Load-carrying underside of a toy quadcopter, 100,000 a year. Datum: body centre, on the joint with the top covers; y forward, z up, mm. "Inboard" counts from a rotor axis.

- Rotors: 116 out on each diagonal. Drive plates, 24.6 across, rest at z −3.5; screws 13.5 inboard, ±7.5 across. Gears 23.5 across turn below; shafts end at z −7.4.
- Cover screws: (±24, ±32); 32.5 and 23.5 inboard.
- Battery tray and light strips: z −4.4. Tray screws (±19, ±11); strip screws 61.5, pegs 38.2 inboard. Lenses 14 × 5.4, 49 inboard.
- Door: 26 × 61, flush at z −18.5; 3.4 pins at (±9.6, 27.5, −15.9); opens 110°; its latch hooks 0.9 over the hatch's rear edge, y −38.
- Skids, z −9: 2.4 pegs (±32, ±35.5), screws (±32, ±28).
- Upright nose-light board, 13 × 9 × 1, y 40, centred on z −1.7; its 3 mm LED shines out through the rim. Switch knob x −21.5, travel 2.
- Motor leads: a pair along each arm, 3.5 either side of its middle.
- Loads: 12 N inward on a guard at z 22; 0.7 J landing.

Everything hangs on this piece, so it runs unbroken from pod to pod. It is moulded in ABS with 0.9 mm walls.

The arms are channels about 20 mm wide and 9 deep. A 12 N bump puts roughly 9 MPa into that section. Their bottoms are well rounded, but the pods stay nearly square below, because the gears need the width.

The middle drops into a box 18.5 mm deep for the battery. The front edge of its hatch stops the door at 110°.

Cover screws sit in 3.6 mm wells that sink their heads. Ribs tie each skid foot to a well and to the arm's side, so a landing does not bend the bare floor. Small tabs inside the rim reach into the upper shell and locate it.

Under each rotor a pad carries the shaft at rest and while a propeller is pushed on. Slots in the floor vent the gears and the electronics.

The part in CadQuery (millimetres):

```python
"""Lower shell."""

import math
import cadquery as cq

ARM = 116  # centre to rotor axis
SEAM = 88  # centre to the seam between upper shell and pod cover
WALL = 0.9
DRAFT = 1.0
NOSE = [(0, 47.2), (9, 46.2), (16, 43.7), (22, 41.6), (27, 43.2), (37.5, 51.5), (47, 60.6)]
WAIST = [(61.5, 47.6), (50, 35.2), (41, 23.6), (34.5, 12.5), (31.6, 0), (33.5, -10.5), (39, -20.3), (50, -35), (61.5, -47.6)]
TAIL = [(45, -58), (35.5, -49), (29, -45.6), (23.5, -44.7), (16.5, -46.8), (9, -49.3), (0, -50.2)]
POD_R = 13.5
POD_SIDE = [(SEAM - ARM, 10.1), (-20, 10.9), (-11, 12.4)]  # along the arm from the rotor axis, half width
DEPTH = 9
FLOOR = WALL - DEPTH
BILGE, POD_BILGE = 6, 2.5  # width of the rounding at the bottom
BELLY = -18.5
BOX_WIDE, BOX_REAR, BOX_FRONT = 33.2, -41.2, 33.5
LEDGE = -4.4  # tray and light strips lie here
GUIDES_AT, LEAD_Y = (-28, -58), 3.5  # along the arm from the rotor axis, and across it
FLOOR_VENTS_AT = (24.5, 19)
TABS_AT = [(14, 44.5), (42, 55.5), (56, 41.5), (34, 11), (34, -11), (56, -41.5), (42, -55), (20, -45.5)]
SHELL_PILOT, SHELL_CLEAR, SHELL_BOSS = 1.35, 2.0, 3.6
SMALL_PILOT = 1.1
SMALL_BOSS = 3.1
WELL_BORE, WELL_OUT, WELL_SEAT, SPIGOT = 3.6, 5.6, -2, -0.8
ARM_SCREW_AT, COVER_SCREW_AT = -32.5, -23.5  # along the arm from the rotor axis
BODY_SCREW_AT = (24, 32)
PLATE = -3.5  # underside of the carrier
CARRIER_SCREW_AT = (-13.5, 7.5)
HUB_BOTTOM = -6.7
SHAFT_HEAD = (3.2, 0.7)
SHAFT_FOOT = HUB_BOTTOM - SHAFT_HEAD[1]
RAIL_X = 55
FOOT_X = 32
FOOT_Y = 35.5
FOOT_SCREW_Y = 28
FOOT_BOSS = -5
PEG_D = 2.4
HATCH_WIDE, HATCH_REAR, HATCH_FRONT, DOOR_GAP = 26.6, -38, 23.7, 0.3
HINGE_Y, HINGE_R, PIN_D, KNUCKLE_WIDE, PIN_LONG = 27.5, 2.6, 3.4, 16, 3.2
HINGE_Z, PIN_X = BELLY + HINGE_R, (KNUCKLE_WIDE + PIN_LONG) / 2 + DOOR_GAP
DOOR_SWING = 110
TRAY_SCREW_AT = (19, 11)
SWITCH_X = -21.5
SWITCH_TRAVEL = 2
STRIP_SCREW_AT = -61.5
STRIP_PEG_AT = -38.2
LENS_AT, LENS = -49, (14, 5.4)
NOSE_BOARD = (13, 9, 1.0)
NOSE_BOARD_Y = 40
LED_Z = -1.7
UP = cq.Vector(0, 0, 1)


def arm(k):
    """The frame of arm k: origin on its rotor axis, x outward."""
    return cq.Location((0, 0, 0), (0, 0, 1), 45 + 90 * k) * cq.Location((ARM, 0, 0))


def on_arm(k, x, y=0, z=0):
    return cq.Vector((arm(k) * cq.Location((x, y, z))).toTuple()[0])


def both(x, y):
    return [(x, y), (x, -y)]


def four(x, y):
    """One place in each quarter, in the order of the arms."""
    return [(x, y), (-x, y), (-x, -y), (x, -y)]


def shell_screws():
    return [on_arm(k, ARM_SCREW_AT) for k in range(4)] + [cq.Vector(p) for p in four(*BODY_SCREW_AT)]


def wells():
    return shell_screws() + [on_arm(k, COVER_SCREW_AT) for k in range(4)]


def post(d, z0, z1, draft=DRAFT):
    """A boss or pin, d across at z0, that narrows toward z1."""
    height = abs(z1 - z0)
    r0, r1 = d / 2, d / 2 - height * math.tan(math.radians(draft))
    base, way = cq.Vector(0, 0, z0), cq.Vector(0, 0, math.copysign(1, z1 - z0))
    return cq.Solid.makeCone(r0, r1, height, base, way) if draft else cq.Solid.makeCylinder(r0, height, base, way)


def pad(x, y, z0, z1, draft=DRAFT, r=0):
    """A rib or pocket, x by y at z0 with corners of radius r, that narrows toward z1."""
    if draft < 0:  # drawn from its wide end
        growth = 2 * abs(z1 - z0) * math.tan(math.radians(-draft))
        return pad(x + growth, y + growth, z1, z0, -draft)
    base = cq.Workplane("XY", origin=(0, 0, z0))
    if r:
        base = base.placeSketch(cq.Sketch().rect(x, y).vertices().fillet(r))
    else:
        base = base.rect(x, y)
    return base.extrude(z1 - z0, taper=draft).val()


def rib(a, b, z0, z1):
    """A rib of one wall from place a to place b, at its thinnest at z0."""
    a, b = cq.Vector(a), cq.Vector(b)
    frame = cq.Plane((a + b) * 0.5, b - a, UP)
    return pad((b - a).Length, WALL, z0, z1, -DRAFT).moved(cq.Location(frame))


def pilot(d, z0, z1):
    """The hole in which a screw forms its thread, from its mouth at z0."""
    return post(d + 0.04, z0, z1, 0.7)


def put(shape, places):
    """A feature at each of the places."""
    return [shape.moved(cq.Location(cq.Vector(p))) for p in places]


def fused(shapes):
    return cq.Workplane(obj=shapes[0].fuse(*shapes[1:]).clean())


def ease(v, a, b):
    t = min(max((v - a) / (b - a), 0), 1)
    return t * t * (3 - 2 * t)


def curve(points):
    return cq.Edge.makeSpline(list(points), parameters=list(range(len(points))))


def pod_plan():
    end = [(POD_R * math.cos(math.radians(a)), POD_R * math.sin(math.radians(a))) for a in range(96, -97, -24)]
    return [*POD_SIDE, *end, *((x, -y) for x, y in POD_SIDE[::-1])]


def symmetric(right):
    return cq.Edge.makeSpline(right + [cq.Vector(-p.x, p.y, 0) for p in right[-2:0:-1]], periodic=True)


# The rim of the shells, all round
outline = symmetric(
    [
        *(cq.Vector(p) for p in NOSE),
        *(on_arm(0, *p) for p in pod_plan()),
        *(cq.Vector(p) for p in WAIST),
        *(on_arm(3, *p) for p in pod_plan()),
        *(cq.Vector(p) for p in TAIL),
    ]
)


def stations(edge, count):
    """Even places round a clockwise outline, each with its inward direction."""
    return [(edge.positionAt(k / count), edge.tangentAt(k / count).cross(UP)) for k in range(count)]


def nearest(near):
    """How far round the rim, from 0 to 1, it passes closest to a place."""

    def gap(t):
        return (outline.positionAt(t) - near).Length

    step = 1 / 200
    t = min((k * step for k in range(200)), key=gap)
    while step > 1e-7:
        step /= 2
        t = min((t - step, t, t + step), key=gap)
    return t


def along_arm(p):
    return (abs(p.x) + abs(p.y)) / math.sqrt(2) - ARM


def bilge(p, depth):
    """The lower shell's side under a place on its rim, depth inside it: pairs of inset and height."""
    pod = ease(along_arm(p), -32, -12)
    wide, pairs = BILGE + (POD_BILGE - BILGE) * pod - depth, []
    for angle in (0, 14, 28, 42, 55, 67, 77, 85):
        sine = math.sin(math.radians(angle))
        z = (depth - DEPTH) * sine / math.sin(math.radians(85))
        pairs.append((depth - 0.03 * z + wide * (1 - math.sqrt(1 - sine ** (2 + 6 * pod))), z))
    return pairs


def hull(depth):
    """The lower shell's right half, depth under its outside: round-bilged along the arms, square round the gears."""
    places = stations(outline, 220)
    sides = [[p + way * inset + cq.Vector(0, 0, z) for inset, z in bilge(p, depth)] for p, way in places[-2:] + places[:113]]

    def behind(p):
        return cq.Vector(-15 - 5 * depth, p.y, p.z)

    sections = []
    for ring in zip(*sides):
        back = [ring[-1], behind(ring[-1]), behind(ring[0]), ring[0]]
        lines = [cq.Edge.makeLine(a, b) for a, b in zip(back, back[1:])]
        sections.append(cq.Wire.assembleEdges([curve(ring), *lines]))
    return cq.Workplane(obj=cq.Solid.makeLoft(sections))


def battery_box(depth):
    block = pad(BOX_WIDE - 2 * depth, BOX_FRONT - BOX_REAR - 2 * depth, FLOOR - WALL / 2 + depth, BELLY + depth, 1.5, 4 - depth)
    return (
        cq.Workplane(obj=block)
        .translate((0, (BOX_FRONT + BOX_REAR) / 2, 0))
        .edges("<Z")
        .fillet(1.5 - depth)
    )


def joined(half):
    """A right half with its mirror image."""
    faces = [f for f in half.faces().vals() if f.geomType() != "PLANE" or abs(f.Center().x) > 1e-3]
    shell = cq.Shell.makeShell(faces + [f.mirror("YZ") for f in faces])
    return cq.Workplane(obj=cq.Solid.makeSolid(shell))


def led_notch():
    return cq.Workplane("XZ", origin=(0, 44, 0)).center(0, LED_Z + 3).slot2D(9.3, 3.3, 90).extrude(-6).val()


def rim_tab(near):
    """A rib inside the lower shell's wall, which stands up into the upper shell and locates it."""
    t = nearest(near)
    p = outline.positionAt(t)
    inward = outline.tangentAt(t).cross(UP)
    side = bilge(p, WALL / 2)[:5]
    limits = pad(20, WALL, 1.3, -DEPTH, -0.7).moved(cq.Location(cq.Plane(p, inward, UP)))
    return (
        cq.Workplane(cq.Plane(p, inward, inward.cross(UP)))
        .polyline([*side, (side[-1][0] - 0.2, 1.2), (1.9, 1.2), (1.4, 0)])
        .close()
        .extrude(1, both=True)
        .intersect(limits)
        .val()
    )


def foot_ribs():
    """They lead the moment of a landing from each foot of the skid into a screw well and the arm's side."""
    ribs = []
    for well, peg, screw in zip(both(*BODY_SCREW_AT), both(FOOT_X, FOOT_Y), both(FOOT_X, FOOT_SCREW_Y)):
        lines = [(well, peg), (well, screw), (peg, screw), *((p, (RAIL_X, 0.95 * p[1])) for p in (peg, screw))]
        ribs += [rib(a, b, FOOT_BOSS - 0.1, FLOOR - 0.2) for a, b in lines]
    return fused(ribs).intersect(hull(WALL / 2)).solids().vals()


def make_lower_shell():
    """Carries the drives, lights, battery and skids."""
    arms, right_wells = (0, 3), [p for p in wells() if p.x > 0]
    low_screws = [on_arm(k, STRIP_SCREW_AT) for k in arms] + both(*TRAY_SCREW_AT)
    carrier_screws = [on_arm(k, *p) for k in arms for p in both(*CARRIER_SCREW_AT)]
    strip_pegs = [on_arm(k, STRIP_PEG_AT) for k in arms]
    lead_guides = [on_arm(k, *p) for k in arms for x in GUIDES_AT for p in both(x, LEAD_Y + 1.1)]
    nose_y, cradle = NOSE_BOARD_Y + NOSE_BOARD[2] / 2, [(PIN_X, HINGE_Y)]

    bosses = [
        *(rim_tab(cq.Vector(p)) for p in TABS_AT),
        *put(post(WELL_OUT, 0, FLOOR - 0.3, -DRAFT), right_wells),
        *put(post(SMALL_BOSS, PLATE, FLOOR - 0.3, -DRAFT), carrier_screws),
        *put(post(SMALL_BOSS, LEDGE, FLOOR, -DRAFT), low_screws),
        *put(post(2.2, SHAFT_FOOT, FLOOR - 0.3, -10), [on_arm(k, 0) for k in arms]),  # the rotor's shaft stands here at rest, and while its propeller is pushed on
        *put(post(2.4, LEDGE, FLOOR, -DRAFT), strip_pegs),
        *put(post(1.4, LEDGE, LEDGE + 1.2, 3), strip_pegs),
        *put(post(1.2, 0, FLOOR - 0.2, -DRAFT), lead_guides),  # keep the motor's leads off the rim
        *put(post(SHELL_BOSS, FOOT_BOSS, FLOOR, -DRAFT), both(FOOT_X, FOOT_SCREW_Y)),
        *put(post(PEG_D + 2.1, FOOT_BOSS, FLOOR, -DRAFT), both(FOOT_X, FOOT_Y)),
        *foot_ribs(),
        *put(pad(2.8, 3.2, LED_Z + 1.5, FLOOR - 0.2, -0.7), [(NOSE_BOARD[0] / 2 - 0.2, nose_y)]),
        *put(pad(PIN_LONG - 0.4, PIN_D + 2.4, BELLY + WALL, HINGE_Z + 2), cradle),
        *put(pad(7.4, 1.9, BELLY + WALL - 0.2, HINGE_Z + 1.2), [(PIN_X + 2.3, HINGE_Y - PIN_D / 2 - 1)]),  # ties the cradle to the bay's wall
    ]

    # lens windows, and vents under the gears and beside the board
    below, through = cq.Workplane("XY", origin=(0, 0, -DEPTH - 1)), 2 * WALL + 0.2
    window = below.center(LENS_AT, 0).slot2D(LENS[0] + 0.4, LENS[1] + 0.4).extrude(through).val()
    gear_vents = below.polarArray(6.5, 0, 360, 8).slot2D(5.5, 1.8).extrude(through).val()
    board_vents = below.rarray(1, 3.5, 1, 3).slot2D(7, 2).extrude(through).val()
    stop_y = HINGE_Y + HINGE_R * math.tan(math.radians(DOOR_SWING / 2))

    openings = [
        *put(post(WELL_BORE, WELL_SEAT, -DEPTH - 1, -DRAFT), right_wells),
        *put(post(SHELL_CLEAR, WELL_SEAT, SPIGOT, 0), right_wells),
        *put(post(SHELL_BOSS + 0.35, SPIGOT, 1, -3), right_wells),
        *put(pilot(SMALL_PILOT, LEDGE, FLOOR - 0.1), low_screws),
        *put(pilot(SMALL_PILOT, PLATE, FLOOR + 0.3), carrier_screws),
        *put(pilot(SHELL_PILOT, FOOT_BOSS, -DEPTH - 1), both(FOOT_X, FOOT_SCREW_Y)),
        *put(post(PEG_D + 0.2, -DEPTH - 1, 0, -0.7), both(FOOT_X, FOOT_Y)),
        *(shape.moved(arm(k)) for k in arms for shape in (window, gear_vents)),
        *put(board_vents, both(*FLOOR_VENTS_AT)),
        *put(pad(NOSE_BOARD[0] + 0.5, NOSE_BOARD[2] + 0.3, LED_Z - NOSE_BOARD[1] / 2, 2, -0.7), [(0, nose_y)]),
        *put(pad(PIN_LONG + 1, PIN_D + 0.25, BELLY + WALL, HINGE_Z + 3, -DRAFT), cradle),
        # hatch; its front edge stops the door
        *put(pad(HATCH_WIDE, HATCH_FRONT - HATCH_REAR, BELLY - 1, BELLY - 1 + through, 0, 1), [(0, (HATCH_FRONT + HATCH_REAR) / 2)]),
        *put(pad(KNUCKLE_WIDE + 2 * DOOR_GAP, stop_y, BELLY - 1, BELLY - 1 + through, 0), [(0, stop_y / 2)]),
        led_notch(),
    ]

    right_side = cq.Workplane("XY").box(120, 240, 60, centered=(False, True, True))
    half = (
        hull(0)
        .intersect(right_side)
        .union(battery_box(0))
        .cut(hull(WALL).union(battery_box(WALL)))
        .union(fused(bosses))
        .cut(fused(openings))
        .intersect(right_side)
    )
    switch_slot = pad(2.3, SWITCH_TRAVEL + 2.5, -DEPTH - 1, FLOOR + 1, 0)
    return joined(half).cut(switch_slot.moved(cq.Location((SWITCH_X, 0, 0))))


result = make_lower_shell()
```
